- Grease and condensation run down a cable bundle, 24 mm across, that hangs over a circuit board. This part must catch them and lead them past the board.
- Datum: the board's centre. The board is 140 mm long and 96 wide; the bundle hangs 16 mm along from the centre, on the long centreline.
- Two posts with M3 threads stand 77 mm each way along that centreline. Their tops are 12.4 mm above the board.
- Leads rise from the board beside the part; the nearest leave ±22 mm free across.
- Other leads cross 9 mm above the post tops.
- The part enters through an opening that leaves ±86 mm along.
- It carries only its own weight. Make 1,500 a year.

What drips has to leave beyond the board's ends, so I make an open-ended channel 166 mm long. It overhangs the 140 mm board by 13 mm at each end and still passes the opening.

At 42 mm wide it clears the nearest leads by about 1 mm and reaches 9 mm past the bundle on each side. The two long edges are bent up to 7 mm, which stops drops from running off sideways and stays under the leads above. Both screw holes, 3.4 mm, lie outside the board's ends, so anything that seeps past a screw runs down its post and not onto the circuits.

It is laser-cut from 1.5 mm DC01, which bends well, with two simple bends of 1.5 mm inside radius. Then it is tumbled and zinc-plated.

The part in CadQuery (millimetres):

```python
"""Drip tray."""

import cadquery as cq

CLEAR = {3: 3.4, 4: 4.5, 5: 5.5, 6: 6.6, 8: 9}


def grid(us, vs):
    return [(u, v) for u in us for v in vs]


TRAY = (166, 42, 7)
TRAY_THICK = 1.5
TRAY_POSTS = grid((-77, 77), (0,))


def make_drip_tray():
    """Leads what runs down the cables past the ends of the measuring board.
    X runs along the board from above its centre; z = 0 is the tray's underside, on the post tops, 12.4 above the board."""
    (long, wide, high), t = TRAY, TRAY_THICK
    trough = (
        cq.Workplane("XY", origin=(0, 0, t))
        .box(long, wide - 2 * t, high - t, centered=(True, True, False))
        .edges("|X and <Z")
        .fillet(t)
    )
    posts = cq.Workplane("XY").pushPoints(TRAY_POSTS).circle(CLEAR[3] / 2).extrude(t)
    pan = (
        cq.Workplane("XY")
        .box(long, wide, high, centered=(True, True, False))
        .edges("|X and <Z")
        .fillet(2 * t)
        .cut(trough)
        .cut(posts)
    )
    return pan


result = make_drip_tray()
```
